A counterbalanced lifter carries stacks of steel weights on both sides of its tail. This is the first weight of each stack, lying flat against the frame. It should weigh as much as it can, but under 30 kg and no thicker than 26 mm.

Datum is the front rod. Two 30 mm rods, 299 mm apart and level, carry the stack. Each is welded to the frame's face with a fillet of up to 6 mm. Ahead, a wall leans back 14 degrees; at rod height it is 150 mm from the datum, with a fillet of up to 8 mm at its foot. Keep within 104 mm above the rods, 300 below and 60 behind the rear one. From 227 mm back, a plate lies 105 mm below the rods. A drive unit sweeps a 170 mm radius about an upright axis 309 mm back, up to 163 mm below the rods. 300 a year.

Weight is the whole job, so I take cheap S235 plate, 25.4 mm thick. It comes to about 29 kg, which two people can hang.

What makes this weight special is the welds. A plain plate would ride on the fillets and leave the whole stack crooked. The front edge therefore stands 10 mm off the leaning wall. Each 31.5 mm rod hole is countersunk to 45 mm, which swallows a 6 mm fillet. The countersinks are on both faces, so one part fits left or right and can't be hung the wrong way round.

The underside steps up to 97 mm below the rods at the rear, clear of the plate there. The step is an upright edge 75 mm behind the front rod, from 97 to 290 mm below the rods, and clears the drive unit by 64 mm. A 195 mm curve in its place would give away about 4 kg that the room ahead of the drive unit can hold. I go no further back, because a plate that comes 26 mm thick already weighs 29.7 kg.

The outline is plasma-cut, since its edges locate nothing. The holes are drilled in a jig, because they must match the rods.

The model, in CadQuery:

```python
"""Inner ballast plate. Lies flat on the frame, clear of the fillets; countersunk from both faces, it fits either side.

y points to the rear and z up, from the machine's origin: the front rod is at y 1181, z 505. One face lies on x = 0.
"""

from math import cos, radians, tan
import cadquery as cq

T25 = 25.4
FLOOR_Z = 140
BODY_FOOT = 940
LEAN = 14
TAIL_TOP = 607
TAIL_LOW = 408
BALLAST_LOW = 215
BALLAST_STEP = 1256  # upright edge ahead of the drive unit's sweep
BALLAST_END = 1527
BALLAST_HOLE = 31.5
BALLAST_RODS = [(1181, 505), (1480, 505)]
BALLAST_RELIEF = 10
BALLAST_SINK = 45


def leaning(z, depth=0):
    """The point at height z on the plane that lies depth behind the leaning wall's rear face."""
    return BODY_FOOT + (z - FLOOR_Z) * tan(radians(LEAN)) + depth / cos(radians(LEAN)), z


def countersink(d, head, mouth, inward):
    return cq.Solid.makeCone(head / 2, d / 2, (head - d) / 2, cq.Vector(*mouth), cq.Vector(*inward))


def ballast(gap):
    return (
        cq.Workplane("YZ")
        .polyline([
            leaning(BALLAST_LOW, gap),
            (BALLAST_STEP, BALLAST_LOW),
            (BALLAST_STEP, TAIL_LOW),
            (BALLAST_END, TAIL_LOW),
            (BALLAST_END, TAIL_TOP),
            leaning(TAIL_TOP, gap),
        ])
        .close()
        .pushPoints(BALLAST_RODS)
        .circle(BALLAST_HOLE / 2)
        .extrude(T25)
    )


piece = ballast(BALLAST_RELIEF)
for spot in BALLAST_RODS:
    piece = piece.cut(countersink(BALLAST_HOLE, BALLAST_SINK, (0, *spot), (1, 0, 0)))
    piece = piece.cut(countersink(BALLAST_HOLE, BALLAST_SINK, (T25, *spot), (-1, 0, 0)))

result = piece
```
